A toy quadcopter is switched on by a fingertip on its crown, through a button that works a small switch inside. Take the top of the switch's plunger as zero: the plunger is 2 mm across, moves 0.25 mm and needs 1.6 N. The canopy has a 6.9 mm hole whose collar ends 3.0 mm above zero, and its outer skin lies at 5.2 mm. A key 1.2 mm wide stands at the rear of the collar, 3.45 mm from the hole's axis, and reaches down to 1.6 mm. The button goes in from below before the body is closed, must not fall out or turn, and must never hold the switch down. It shows the power sign. 200,000 a year are wanted.

The worst fault would be a button that keeps the switch pressed, so the heights come first. A flange of 8.2 mm traps the button under the 6.9 mm hole, and its upper face lies at 2.6 mm, which leaves 0.4 mm to the collar for the scatter of all the parts between.

The head is 6.6 mm across, with 0.15 mm of play all round, and stands 0.6 mm proud of the skin. After the full 0.25 mm stroke it is still proud, so the finger doesn't bottom on the canopy. A central stem of 1.8 mm meets the plunger.

A 1.5 mm notch in the flange takes the key and keeps the power sign upright. The sign is sunk 0.2 mm, so it needs no printing. The piece is moulded in ABS, hollow round the stem with a 1 mm skin, and parted at the flange.

CAD program (CadQuery, mm):

```python
"""Power button. Its origin is the foot of the stem, on the switch."""

import math
import cadquery as cq

SKIN = 1
DRAFT = 1
PACK_H = 12
PACK_Z = 5.3
PACK_PLAY = 0.2
BAY_TOP_Z = PACK_Z + PACK_H + PACK_PLAY
BOARD_Z, BOARD_T = BAY_TOP_Z, 0.8
BOARD_TOP_Z = BOARD_Z + BOARD_T
SWITCH_SIZE = (4.2, 3.2, 1.8)
PLUNGER_H = 0.7
BUTTON_D = 6.6
BUTTON_TOP_Z = 26.6
COLLAR_Z, FLANGE_D, STEM_D, BUTTON_KEY_W = 23.8, 8.2, 1.8, 1.2
BUTTON_FREE = 0.4  # between flange and collar, so that no stack of tolerances holds the key down
SYMBOL_R, SYMBOL_W, SYMBOL_DEPTH = 1.9, 0.55, 0.2
BUTTON_Z = BOARD_TOP_Z + SWITCH_SIZE[2] + PLUNGER_H


def lean(height, angle=DRAFT):
    """What a drafted wall gains over that height."""
    return height * math.tan(math.radians(angle))


def turned(points):
    """An outline of (radius, z), revolved about z."""
    return cq.Workplane("XZ").polyline(points).close().revolve(360, (0, 0, 0), (0, 1, 0))


top, flange, r = BUTTON_TOP_Z - BUTTON_Z, COLLAR_Z - BUTTON_FREE - BUTTON_Z, BUTTON_D / 2
under = top - SKIN
button = turned([
    (0, 0), (STEM_D / 2, 0), (STEM_D / 2 + lean(under), under), (r - SKIN - 0.05, under), (r - SKIN, flange - SKIN),
    (FLANGE_D / 2, flange - SKIN), (FLANGE_D / 2, flange), (r, flange), (r - 0.04, top), (0, top),
])
button = button.faces(">Z").edges().fillet(0.3)

# notch for the canopy's key
notch = cq.Workplane("XY").box(BUTTON_KEY_W + 0.3, r, flange, centered=(True, False, False)).translate((0, r, 0))
button = button.cut(notch)

face = cq.Workplane("XY", origin=(0, 0, top))
ring = (
    face.circle(SYMBOL_R + SYMBOL_W / 2).circle(SYMBOL_R - SYMBOL_W / 2).extrude(-SYMBOL_DEPTH)
    .cut(face.polyline([(0, 0), (-r, -r), (r, -r)]).close().extrude(-SYMBOL_DEPTH))
)
bar = face.center(0, -SYMBOL_R / 2).slot2D(SYMBOL_R + SYMBOL_W, SYMBOL_W, 90).extrude(-SYMBOL_DEPTH)

result = button.cut(ring).cut(bar)
```
